The base carries a 25 kg robot arm and its 5 kg load on a table, and takes up to 204 N m from the joints' motors, and 315 N m when their brakes stop the arm, both about the vertical axis and as tilt. Heights count from the table, radii from the vertical axis. Four M8 bolts hold it at radius 66, at 45° to the x axis, and two 6 mm pins locate it at radius 66 on that axis. On top it receives the first joint's spigot, 102.97 mm across, whose end stands at height 69; the spigot has 24 radial M3 threads at height 76 and a 3 mm dowel at radius 48.25. An elastic band 1.5 mm thick, 114 mm across, covers that seam from height 73. A square M23 connector faces −y at height 34, 73 mm out, with a 19.8 mm body and four M2.5 screws on a 28 mm circle. A 120 mm floor disc, 2 mm thick, closes the underside inside the table plane; eight M3 screws hold it at radius 55.5, the first 22.5° from the x axis. An M4 earth screw goes in from below. Ink may splash it. We need 800 a year.

The cavity is wider than the throat above it, so I cast the base in A356 round a sand core and machine the fits and seats.

The foot flares from 114 to 149 mm to take the bolt circle. Tilt of 315 N m straight toward one bolt, 132 mm from its opposite, puts 315 / 0.132 = 2.4 kN on a bolt, which a 12 mm thick pad carries. Pockets above the pads give the bolt heads a flat seat.

The upper wall is 4 mm. The skirt on top is bored to 103 mm, with an O-ring groove below its countersunk screw holes. At 2 kN a screw and a friction of 0.1, the seam holds 24 × 2000 × 0.1 × 0.0515 = 247 N m about the vertical axis. That is more than the motor's 204 N m, but less than the brake's 315 N m. The screw heads take the other 68 N m in their countersinks: 68 / (24 × 0.0515) = 55 N a screw, which an M3 bears.

A round boss gives the connector a flat face with a gland for its seal, and 11 mm of wall for the threads. A lug inside takes the earth screw. The underside has a 4.5 mm recess and an O-ring groove for the floor disc. The foot's lower edge is broken by 0.4 mm for the hands that lift it.

The model, in FreeCAD:

```python
"""Base."""

import math

import FreeCAD as App
import Part
from FreeCAD import Vector

SHOULDER_HEIGHT = 147
SEAM, SKIRT, SPIGOT_STOP, PORT_FLANGE = 9, 8, 4, 5
BAND_THICK = 1.5
SKIRT_WALL, SPIGOT_WALL, SEAM_SCREW_AT = 4, 6.5, 3
SEAM_HEAD = 5.5
SEAM_HEAD_RIM = 0.4
DOWEL = 3
SEAM_GROOVE = -2.6
LEAD_IN = 0.5
EDGE_BREAK = 0.4  # on cut edges that a hand meets
CORD_GROOVE = 2
CORD_DEPTH = 1.15
FOOT, FOOT_EDGE, FOOT_BOLTS, FOOT_PAD, FOOT_POCKET, FOOT_BORE, FLARE_TOP = 74.5, 10, 66, 12, 8.5, 48, 64
FOOT_ROUND = 8
FLOOR_COVER = 60
FLOOR_RECESS = 4.5
FLOOR_SCREWS = 55.5
FLOOR_SCREW_COUNT = 8
FLOOR_SEAL = 50.75
INLET_GLAND = 11.7
INLET_GLAND_DEPTH = 1.2
INLET_SCREW = 2.5
INLET_HEIGHT = 34
INLET_FACE = 73
INLET_BOSS = 19
INLET_BORE = 20
INLET_SCREWS = 14
INLET_WALL = 11
EARTH_AT = 42
EARTH_HEIGHT = 18
EARTH_LUG = 14
PITCH = {2: 0.4, 2.5: 0.45, 3: 0.5, 4: 0.7, 6: 1, 8: 1, 10: 0.5, 17: 1}  # from M8 on, the fine threads of panel fittings and lock nuts
CLEAR = {2: 2.4, 2.5: 2.9, 3: 3.4, 4: 4.5, 6: 6.6, 8: 9}

X, Y, Z = Vector(1, 0, 0), Vector(0, 1, 0), Vector(0, 0, 1)


class Size:
    """One of the two sizes of joint. Round sizes are radii; z is the joint's axis and x its port's."""

    def __init__(self, rim, nose, wall, seam_screws):
        self.rim = rim  # the barrel and the port at their seams
        self.nose = nose  # from the port's axis to the output end
        self.wall = wall
        self.seam_screws = seam_screws
        self.skirt = self.rim - BAND_THICK
        self.spigot = self.skirt - SKIRT_WALL
        self.throat = self.spigot - SPIGOT_WALL
        self.dowel = self.spigot - SPIGOT_WALL / 2
        self.seam = -self.nose - SEAM


LARGE = Size(rim=57, nose=65, wall=4, seam_screws=24)
BASE_SEAM = SHOULDER_HEIGHT + LARGE.seam
BASE_PLANE = App.Placement(Vector(0, 0, BASE_SEAM), App.Rotation())
INLET_PLANE = App.Placement(Vector(0, -INLET_FACE, INLET_HEIGHT), App.Rotation(X, 90))


def chamfered(corners):
    """Corners (radius, height); one with a third number is chamfered by that much."""
    points = []
    for k, (r, z, *cut) in enumerate(corners):
        if not cut:
            points.append((r, z))
            continue
        for other in (corners[k - 1], corners[(k + 1) % len(corners)]):
            share = cut[0] / math.dist((r, z), other[:2])
            points.append((r + (other[0] - r) * share, z + (other[1] - z) * share))
    return points


def turned(corners, plane=App.Placement()):
    """A round piece about the plane's z axis, from the corners of its half section."""
    points = [Vector(r, 0, z) for r, z in chamfered(corners)]
    face = Part.Face(Part.makePolygon(points + points[:1]))
    return face.revolve(Vector(0, 0, 0), Z, 360).transformed(plane.toMatrix())


def ring(inner, outer, low, high):
    return [(inner, low), (outer, low), (outer, high), (inner, high)]


def slot(near, far, radius, z, height):
    """An upright slot along x, between the centres of its round ends."""
    a, b = Vector(near, -radius, z), Vector(far, -radius, z)
    c, d = Vector(far, radius, z), Vector(near, radius, z)
    wire = Part.Wire([
        Part.LineSegment(a, b).toShape(),
        Part.Arc(b, Vector(far + radius, 0, z), c).toShape(),
        Part.LineSegment(c, d).toShape(),
        Part.Arc(d, Vector(near - radius, 0, z), a).toShape(),
    ])
    return Part.Face(wire).extrude(Vector(0, 0, height))


def bolt_circle(radius, z, count, facing=1, start=0, plane=App.Placement()):
    """Places on a circle, with z out of the face: up (1) or down (-1)."""
    seat = App.Placement(Vector(radius, 0, z), App.Rotation(X, 0 if facing > 0 else 180))
    return [plane * App.Placement(Vector(0, 0, 0), App.Rotation(Z, start + k * 360 / count)) * seat for k in range(count)]


def radial(radius, z, angles, plane=App.Placement()):
    """Places on a round face, with z outward."""
    seat = App.Placement(Vector(radius, 0, z), App.Rotation(Y, 90))
    return [plane * App.Placement(Vector(0, 0, 0), App.Rotation(Z, angle)) * seat for angle in angles]


class Holes:
    def __init__(self, places, d, depth, tap=0, thread=0, sink=0):
        self.places = places
        self.d = d
        self.depth = depth
        self.tap = tap
        self.thread = thread
        self.sink = sink


def tapped(places, size, thread):
    return Holes(places, size - PITCH[size], thread + 2 * PITCH[size], size, thread)


def drill(piece, *patterns):
    """Cuts holes in the piece; blind ones end in the drill's point."""
    for h in patterns:
        mouth, point = (h.tap or h.d) / 2, h.d / 2 * math.tan(math.radians(31))
        side = [(0, 1), (h.sink / 2 + 1, 1), (mouth, mouth - h.sink / 2)] if h.sink else [(0, 0.1), (mouth, 0.1)]
        if h.tap:
            side += [(mouth, -h.thread), (h.d / 2, -h.thread)]
        corners = [*side, (h.d / 2, -h.depth), (0, -h.depth - point)]
        piece = piece.cut([turned(corners, place) for place in h.places])
    return piece


def seam_places(j, radius, plane):
    """At 2 kN each the screws take up the play and clamp the skirt on the spigot; a large seam holds the peak torque of the joint's motor by friction alone."""
    return radial(radius, SEAM_SCREW_AT, [(k + 0.5) * 360 / j.seam_screws for k in range(j.seam_screws)], plane)


def skirt_outline(j):
    return [(0, 0), (j.skirt, 0), (j.skirt, SKIRT, 0.3), (0, SKIRT)]


def skirt_bore(j):
    return [(0, -SPIGOT_STOP), (j.spigot, -SPIGOT_STOP), (j.spigot, SKIRT - LEAD_IN), (j.spigot + LEAD_IN, SKIRT), (0, SKIRT)]


def seam_groove(j):
    """For an O-ring on the spigot, inboard of the screws."""
    return ring(j.spigot - 1, j.spigot + 1.1, SEAM_GROOVE, SEAM_GROOVE + CORD_GROOVE)


def skirt_holes(j, plane):
    return [Holes(seam_places(j, j.skirt - SEAM_HEAD_RIM, plane), 3.2, SKIRT_WALL + 1, sink=SEAM_HEAD),
            Holes(bolt_circle(j.dowel, -SPIGOT_STOP, 1, plane=plane), DOWEL + 0.05, PORT_FLANGE + 1)]


def add_skirt(piece, j, plane):
    """The female half of a seam, on the piece."""
    piece = piece.fuse(turned(skirt_outline(j), plane)).removeSplitter()
    piece = piece.cut(turned(skirt_bore(j), plane))
    piece = piece.cut(turned(seam_groove(j), plane))
    return drill(piece, *skirt_holes(j, plane))


def base_section(below, above):
    """The flared foot, closed by the corners below and above it."""
    width, height = FOOT - LARGE.rim, FLARE_TOP - FOOT_EDGE
    radius = (width**2 + height**2) / (2 * width)
    center = Vector(LARGE.rim + radius, 0, FLARE_TOP)
    # the rounded edge touches the flare and the foot's upright side
    across = center.x - (FOOT - FOOT_ROUND)
    round_center = Vector(FOOT - FOOT_ROUND, 0, FLARE_TOP - math.sqrt((radius + FOOT_ROUND)**2 - across**2))
    top = Vector(LARGE.rim, 0, FLARE_TOP)
    blend = center + (round_center - center) * (radius / (radius + FOOT_ROUND))
    end = Vector(FOOT, 0, round_center.z)
    flare_middle = center + ((top - center) + (blend - center)).normalize() * radius
    round_middle = round_center + ((blend - round_center) + (end - round_center)).normalize() * FOOT_ROUND
    sides = Part.makePolygon([top, *[Vector(r, 0, z) for r, z in above + below], end])
    return Part.Face(Part.Wire([
        *sides.Edges,
        Part.Arc(end, round_middle, blend).toShape(),
        Part.Arc(blend, flare_middle, top).toShape(),
    ]))


def inlet_boss():
    return turned([(0, -24), (INLET_BOSS + 2, -24), (INLET_BOSS, 0), (0, 0)], INLET_PLANE)


def base_room():
    inner, ceiling = LARGE.rim - LARGE.wall, BASE_SEAM - SPIGOT_STOP - PORT_FLANGE
    room = turned([(0, -4), (FOOT_BORE, -4), (FOOT_BORE, FOOT_PAD), (inner, EARTH_HEIGHT), (inner, ceiling, 2), (LARGE.throat, ceiling),
                   (LARGE.throat, BASE_SEAM + SKIRT + 4), (0, BASE_SEAM + SKIRT + 4)])
    room = room.fuse(turned([(0, -30), (INLET_SCREWS + 1, -30), (INLET_SCREWS + 1, -INLET_WALL, 2), (0, -INLET_WALL)], INLET_PLANE))
    return room.cut(slot(EARTH_AT, 2 * inner - EARTH_AT, EARTH_LUG / 2, EARTH_HEIGHT, EARTH_LUG))


def floor_places(z):
    return bolt_circle(FLOOR_SCREWS, z, FLOOR_SCREW_COUNT, -1, 180 / FLOOR_SCREW_COUNT)


def foot_holes():
    return [Holes(bolt_circle(FOOT_BOLTS, 0, 4, -1, 45), CLEAR[8], FOOT_PAD + 1),
            Holes(bolt_circle(FOOT_BOLTS, 0, 2, -1), 6, 7),
            tapped(floor_places(FLOOR_RECESS), 3, 7.5)]


def earth_hole():
    return tapped(bolt_circle(EARTH_AT, EARTH_HEIGHT, 1, -1), 4, 9)


def inlet_holes():
    return [Holes([INLET_PLANE], INLET_BORE, INLET_WALL + 1), tapped(bolt_circle(INLET_SCREWS, 0, 4, 1, 45, INLET_PLANE), INLET_SCREW, 6.5)]


foot = base_section([(0, 0), (FOOT - EDGE_BREAK, 0), (FOOT, EDGE_BREAK)], [(LARGE.rim, BASE_SEAM), (0, BASE_SEAM)])
base = foot.revolve(Vector(0, 0, 0), Z, 360)
base = base.fuse(inlet_boss()).removeSplitter()
base = base.cut(base_room())
base = base.cut(turned(ring(0, FLOOR_COVER + 0.3, 0, FLOOR_RECESS)))
base = base.cut(turned(ring(FLOOR_SEAL - CORD_GROOVE / 2, FLOOR_SEAL + CORD_GROOVE / 2, 0, FLOOR_RECESS + CORD_DEPTH)))
base = base.cut(turned(ring(0, INLET_GLAND, -INLET_GLAND_DEPTH, 0), INLET_PLANE))
pocket = slot(FOOT_BOLTS, 2 * FOOT - FOOT_BOLTS, FOOT_POCKET, FOOT_PAD, FLARE_TOP)
base = base.cut([pocket.rotated(Vector(0, 0, 0), Z, 45 + k * 90) for k in range(4)])
base = drill(base, *foot_holes(), earth_hole(), *inlet_holes())
base = add_skirt(base, LARGE, BASE_PLANE)

result = base.removeSplitter()
Part.show(result)
```
